A crane brings a welded lever of about 8 t between the walls of a machine, and takes it out again for repair. It hangs by two of these eyes, welded on top of a horizontal steel tube of 380 mm diameter, 990 mm to each side of the lever's middle. The lever's centre of gravity lies about 750 mm behind the tube and 690 mm below the eyes' holes. Slings spread along the tube, and the shackle pins are up to 60 mm thick. One eye should be able to carry the whole weight, 78 kN, if a sling goes slack. The eyes stay on the machine in forge heat and dust. Twelve a year.

Each eye is a 30 mm plate standing along the crown of the tube. Slings that spread along the tube then pull in the plane of the plate, but only while the lever hangs level. Hung by the two eyes alone, it turns until its weight is under them, and the pull leans about 48° out of that plane. With 78 kN on one eye, 58 kN of it then acts sideways. At the middle of the hole, 50 mm up, that bends the 130 × 30 mm foot with 149 MPa, and a shackle's bow pulls from higher: at about 115 mm the plate reaches its yield point of 345 MPa.

So the lever must not hang by these eyes alone. It hangs from a lifting beam that keeps it level: the eyes' slings rise straight above the tube to the beam's front end, a third sling goes from its rear end round the lever's hub, 1410 mm behind the tube, and the crane's hook sits 750 mm behind the tube, over the weight. The hub's sling then carries 41 kN and the two eyes 37 kN together, in the plane of their plates. The beam is asked of the designer of the lifting gear: for 8 t, 1410 mm between its ends, with the hook 750 mm from the front one. Since the eyes stay on the machine, where someone may later hook on without the beam, each is stamped "BEAM ONLY" above its hole.

The hole is 70 mm, which gives a 60 mm shackle pin room to enter at an angle. A rounded top of 65 mm radius leaves 30 mm of metal round it. With the whole 78 kN on one eye, in the plane of the plate, the section beside the hole is 60 × 30 mm and sees 43 MPa.

The foot is 130 mm long and straight, since the plate follows the tube's length, so it needs no fitting to the curve. The hole starts 15 mm above the foot, and the total height is only 115 mm. S355 plate is cut to shape and needs no machining.

The part in build123d (millimetres):

```python
"""Tube eye. It takes a pull only in the plane of its plate, so the lever hangs level from a lifting beam. Stamped BEAM ONLY above the hole."""

import math
from build123d import *

Z = Vector(0, 0, 1)


def course(corners, closed=True):
    """Straights and arcs round circles (x, y, radius), anticlockwise; a negative radius is hollow, none is a corner."""
    spots = [(Vector(c[:2]), c[2] if len(c) > 2 else 0) for c in corners]
    runs = []
    for (a, ra), (b, rb) in zip(spots, spots[1:] + spots[:closed]):
        out = (b - a).normalized().rotate(Axis.Z, -math.degrees(math.acos((ra - rb) / (b - a).length)))
        runs.append((a + out * ra, b + out * rb))
    edges = []
    for k, (start, end) in enumerate(runs):
        edges.append(Edge.make_line(start, end))
        onward = runs[(k + 1) % len(runs)][0]
        if (closed or k + 1 < len(runs)) and (onward - end).length > 1e-6:
            edges.append(Edge.make_tangent_arc(end, end - start, onward))
    return Wire(edges)


def outline(*corners):
    return Face(course(corners))


def through(d, *places):
    """Holes right through the part that is being built."""
    with Locations(*places):
        Hole(d / 2)


def slab(sketch, thickness, mode=Mode.ADD):
    """A plate about its middle plane."""
    extrude(Pos(0, 0, -thickness / 2) * sketch, thickness, dir=Z, mode=mode)


def plate(thickness, *corners, holes=()):
    """A plate with holes (x, y, diameter)."""
    with BuildPart() as part:
        slab(outline(*corners), thickness)
        for x, y, d in holes:
            through(d, (x, y))
    return part.part


result = plate(30, (-65, 0), (65, 0), (0, 50, 65), holes=[(0, 50, 70)])
```
